A satellite of up to 320 kg stands in a hall on eight posts. This ring joins the posts to the satellite. Heights are from the separation plane, up positive.

- Satellite above: flat ring face, bore 418 mm, V flange 452 mm across, 4 mm thick at the tip, flank 15 degrees. A clamp band grips that flange and a matching one on this ring; it is 38 mm high, centred on the plane, and reaches from radius 220 to 240 mm.
- The ring must centre the satellite, which is lowered by a hoist and may hang slightly askew.
- Two switch plungers point inward at height 24 mm. Their free tips are at radius 204.7 mm, and they must be held pressed by at least 1 mm of their 1.5 mm.
- Posts: 25 mm across, tapped M8, on a 470 mm circle, tops at -40 mm.
- A motor nozzle 200 mm across hangs through the middle.
- Tipping moment: 1.3 kN m. Indoors. One is needed.

Pilot, separation face and V flank must run true to each other, so I turn them in one chucking, from a forged ring of 6061.

The pilot is what could jam. Its land is 417.6 mm across, 0.2 mm clear all round, and only 5 mm high. Above that it tapers at 8.6 degrees to a height of 30 mm, so a satellite that comes down askew finds its way and can't wedge. At 24 mm the taper is at radius 205.93 mm, which presses the plungers by about 1.23 mm if the satellite sits central. The 0.2 mm of play makes that 1.03 to 1.43 mm, which is over the 1 mm they need and short of the end of their stroke. The plungers set this angle: a taper of 8 degrees would press them by 1.23 to 1.63 mm, and so could drive one 0.13 mm past the end of its stroke, which can break the switch.

The flange copies the satellite's: 4 mm at the tip, 15 degrees. Below it a 15 mm wall runs down to a foot 10 mm thick and 496 mm across, with eight 9 mm holes. M8 cap heads stand 8 mm high on that foot, and their tops are 3 mm under the band, so the band can be drawn off sideways over them. The 400 mm bore leaves 100 mm round the nozzle.

CAD program (build123d, mm):

```python
"""Stand ring. The pedestal's copy of the launcher's ring, without its bolt cutters and push-off springs; z = 0 is the separation plane."""

import math
from build123d import *

CLEAR = {3: 3.4, 4: 4.5, 5: 5.5, 6: 6.6, 8: 9, 10: 10.5}
POST_R = 235
POSTS = 8
STAND_Z, STAND_FLANGE, STAND_PILOT, STAND_BORE_R = 430, 10, 30, 200
PILOT_LAND, PILOT_TAPER, PILOT_PLAY = 5, 8.6, 0.2  # a short land centres the satellite and can't wedge; the taper keeps the switch plungers within their stroke
SEPARATION_Z, V_R, V_TIP, V_SLOPE = 470, 226, 4, 15
TUBE_R = 215
RING_BORE_R = 209
RING_FLANGE_R = 248
DOWN = (Align.CENTER, Align.CENTER, Align.MAX)


def sin(degrees):
    return math.sin(math.radians(degrees))


def cos(degrees):
    return math.cos(math.radians(degrees))


def tan(degrees):
    return math.tan(math.radians(degrees))


def polar(r, azimuth):
    return r * cos(azimuth), r * sin(azimuth)


def circle_of(r, count, start=0):
    return [polar(r, start + 360 * k / count) for k in range(count)]


def level(z):
    return Plane.XY.offset(z)


def outline(*points, plane=Plane.XY):
    """A closed sketch. A third number chamfers that corner; if negative, it rounds it."""
    with BuildSketch(plane) as sketch:
        Polygon(*[p[:2] for p in points], align=None)
        for x, y, size in (p for p in points if len(p) > 2):
            corner = sketch.vertices().sort_by_distance((x, y, 0))[0]
            if size > 0:
                chamfer(corner, size)
            else:
                fillet(corner, -size)
    return sketch.sketch


def section(*points):
    """Half of a round piece's section, as (radius, height)."""
    return outline(*points, plane=Plane.XZ)


def drill(plane, points, d, depth):
    """Holes from the plane inward, in the piece that is being built."""
    with Locations(plane), Locations(*points):
        Cylinder(d / 2, depth, align=DOWN, mode=Mode.SUBTRACT)


POST_HOLES = circle_of(POST_R, POSTS, 180 / POSTS)


def wing(r):
    """Thickness of one V flange at that radius."""
    return V_TIP + (V_R - r) * tan(V_SLOPE)


def pilot_radius(z):
    return RING_BORE_R - PILOT_PLAY - (z - PILOT_LAND) * tan(PILOT_TAPER)


foot, land = STAND_Z - SEPARATION_Z, pilot_radius(PILOT_LAND)
with BuildPart() as stand:
    revolve(section((STAND_BORE_R, foot), (RING_FLANGE_R, foot), (RING_FLANGE_R, foot + STAND_FLANGE), (TUBE_R, foot + STAND_FLANGE),
                    (TUBE_R, -wing(TUBE_R)), (V_R, -V_TIP), (V_R, 0), (land, 0), (land, PILOT_LAND), (pilot_radius(STAND_PILOT), STAND_PILOT, 1),
                    (STAND_BORE_R, STAND_PILOT)))
    drill(level(foot + STAND_FLANGE), POST_HOLES, CLEAR[8], STAND_FLANGE)

result = stand.part
```
